A small robot's tail rolls in every direction on a 19 mm ball made in two halves, and this is one of them. Measured from the ball's centre plane, the other half has a recess 17.0 mm across and 1.0 mm deep in its rim, which must centre this one, and the finished ball turns in a cup of 9.6 mm radius whose fingers close to 18.7 mm across below the centre. The ball bears up to the robot's whole 5 N on desks and floors and must stay in one piece after falls of 0.75 m; the yearly need is 150,000.

A solid ball would sink as it cools and lose its roundness, so the half is a shell with an even 2 mm wall. It is injection moulded in ABS, parted at the equator, and welded to its partner by ultrasound.

A ring on the rim centres the two. It is 16.96 mm across, 0.02 mm free a side, and 0.9 mm high against the 1.0 mm recess, so 0.1 mm is left under its flat end when the outer rims meet. The ring takes the inner half of the wall, which leaves 1 mm of rim outside it.

Flat faces alone would give the ultrasound no ridge to melt, and the ball might split in a fall. The ring's end therefore carries a pointed ridge all round, 0.3 mm high and 0.6 mm wide at its foot. It meets the recess's floor while the rims are still 0.2 mm apart, and its section of 0.09 mm² melts into the 0.1 mm gap over the 0.98 mm wide ring, which has room for 0.098 mm², so the rims still close.

At the pole, a dimple 2 mm across and 0.6 mm deep sinks the gate's scar below the rolling face. The wall there is still 1.4 mm.

The part in build123d (millimetres):

```python
"""Ball spigot half."""

import math
from build123d import *

DRAFT = 0.6
SLOPE = math.tan(math.radians(DRAFT))
BALL_D, BALL_WALL, BALL_STEP = 19, 2, 1
DIMPLE_D, DIMPLE_H = 2, 0.6  # at each pole of the ball, it sinks the gate's scar below the rolling face
WELD_RIDGE_W, WELD_RIDGE_H = 0.6, 0.3  # on the ring's end, drawn as moulded; the ultrasound melts it into the gap under the ring


def patch(x0, x1, y0, y1, mode=Mode.ADD):
    """A rectangle between limits, in the open sketch."""
    with Locations(((x0 + x1) / 2, (y0 + y1) / 2)):
        Rectangle(abs(x1 - x0), abs(y1 - y0), mode=mode)


def post(at, radius, z0, z1, mode=Mode.ADD):
    """A round post or cored hole with this radius at its far end z1."""
    with Locations(Plane((*at, z0), z_dir=(0, 0, z1 - z0))):
        Cone(radius + abs(z1 - z0) * SLOPE, radius, abs(z1 - z0), align=(Align.CENTER, Align.CENTER, Align.MIN), mode=mode)


spigot = True

r, step = BALL_D / 2, BALL_D / 2 - BALL_WALL / 2
with BuildPart() as half:
    with BuildSketch(Plane.XZ):
        Circle(r)
        Circle(r - BALL_WALL, mode=Mode.SUBTRACT)
        patch(0, r, 0, r, Mode.INTERSECT)
        if spigot:
            patch(r - BALL_WALL, step - 0.02, -BALL_STEP + 0.1, 0)
            with Locations(((r - BALL_WALL + step - 0.02) / 2, -BALL_STEP + 0.1)):
                Polygon((-WELD_RIDGE_W / 2, 0), (0, -WELD_RIDGE_H), (WELD_RIDGE_W / 2, 0), align=None)
        else:
            patch(0, step, 0, BALL_STEP, Mode.SUBTRACT)
    revolve()
    post((0, 0), DIMPLE_D / 2, r, r - DIMPLE_H, Mode.SUBTRACT)

result = half.part
```
